At the front of a three-wheeled instrument cart, one piece ties the two side rails together and passes the load of the swivel caster into them. It also holds the front edge of the deck. Sizes are from the caster's swivel axis, with y to the rear.

- Rails: 25 mm square tube in 304 stainless, 2 mm wall, inner faces 160 mm apart; their capped ends lie at y -44. The piece is welded between them, its underside flush with theirs.
- Caster: four M8 bolts at x ±38, y ±30, with nuts on top.
- Deck: 3 mm sheet lying on top, front edge at y 38, held by three M8 x 12 screws from above at x -67, 0 and 67, y 49. The deck must come off from above, with no tool below.
- Load: up to 500 N upward from the caster.
- One a year, for indoor use.

With no tool allowed below, the deck screws need threads in the piece itself. An M8 x 12 screw through 3 mm of deck leaves 9 mm, so I make the plate 8 mm thick: a full diameter of thread.

That thickness is ample for the caster. Half of 500 N acts 42 mm inside each rail, which gives 10.5 N m. Across the 88 mm left beside two bolt holes the stress is 11 MPa, so no ribs are needed.

The plate is a plain rectangle, 160 x 106 mm, in 304 stainless. It fills the gap between the rails, starts level with their capped ends and runs 13 mm past the deck screws. It is TIG-welded to both rails from below only, so that no bead lifts the deck. The caster holes are 9 mm clearance holes. The outline and the caster holes are laser-cut; the three deck holes, drawn at the thread's full 8 mm, are left out of the laser's file, then drilled 6.8 mm and tapped M8.

CAD program (FreeCAD, mm):

```python
"""Nose plate."""

import FreeCAD as App
import Part
from FreeCAD import Vector

SIDES = (-1, 1)
CLEAR = {3: 3.4, 4: 4.5, 6: 6.6, 8: 9, 10: 11, 12: 13}  # clearance holes by thread
TUBE = 25
RAIL_X, RAIL_FRONT = 92.5, -480
RAIL_GAP = 2 * RAIL_X - TUBE
CAP_T = 2
NOSE_T, NOSE_FRONT, NOSE_REAR = 8, RAIL_FRONT - CAP_T, -376
NOSE_SCREWS = [(x, -389) for x in (-67, 0, 67)]
CASTER_Y = -438
CASTER_HOLES = [(sx * 38, sy * 30) for sy in SIDES for sx in SIDES]

plate = Part.makeBox(RAIL_GAP, NOSE_REAR - NOSE_FRONT, NOSE_T,
                     Vector(-RAIL_GAP / 2, NOSE_FRONT - CASTER_Y, 0))
holes = [Part.makeCylinder(CLEAR[8] / 2, NOSE_T, Vector(x, y, 0)) for x, y in CASTER_HOLES]
holes += [Part.makeCylinder(8 / 2, NOSE_T, Vector(x, y - CASTER_Y, 0)) for x, y in NOSE_SCREWS]  # M8
plate = plate.cut(holes)

result = plate
Part.show(result)
```
